Kerosene for a lantern's starting torch has to be lifted from the bottom of the tank to a brass metering nozzle, about 0.046 g/s. The nozzle's foot is the datum: it has a socket, 5.1 mm wide and 4 mm deep, and the tank's floor lies 39 mm below it on the same axis. At the lower end goes a bought gauze thimble, 7 mm long and 5.1 mm inside, whose bottom mesh is 0.3 mm thick; it needs a gap of at least 1 mm to the floor, for sediment. Nozzle, this part and thimble are put in together through a threaded hole with 10.9 mm clear. Loads are negligible. 20,000 a year are needed.

Nothing here needs more than a straight length of stock tube, sawn square. I take brass C260, 5 mm outside with a 3 mm bore: it fits socket and thimble with 0.1 mm for solder, and a 1 mm wall survives handling. The fuel moves at only 58 mm³/s / 7.1 mm² = 8 mm/s, so the bore costs no pressure worth counting.

The length is 39 mm. Four go into the nozzle's socket, where the joint is soft soldered, and 35 hang below, so the tube ends 4 mm above the floor.

The thimble is soft soldered on with 5 mm of overlap. It then stands 2 mm off the floor, clear of sediment. Between its mesh and the tube's end 1.7 mm stay open, so that the whole mesh can draw, not just the part under the bore.

The part in FreeCAD (millimetres):

```python
"""Torch riser, upright. The nozzle's foot, the datum, is at z = 56."""

import FreeCAD as App
import Part
from FreeCAD import Vector

TUBE_D = 5
TUBE_BORE = 3
FUEL_NOZZLE_Z = 56
TORCH_LAP = 4
TORCH_RISER_Z = 21

outer = TUBE_D
inner = TUBE_BORE
z0 = TORCH_RISER_Z
z1 = FUEL_NOZZLE_Z + TORCH_LAP

foot = Vector(0, 0, z0)
tube = Part.makeCylinder(outer / 2, z1 - z0, foot)
bore = Part.makeCylinder(inner / 2, z1 - z0, foot)

result = tube.cut(bore)
Part.show(result)
```
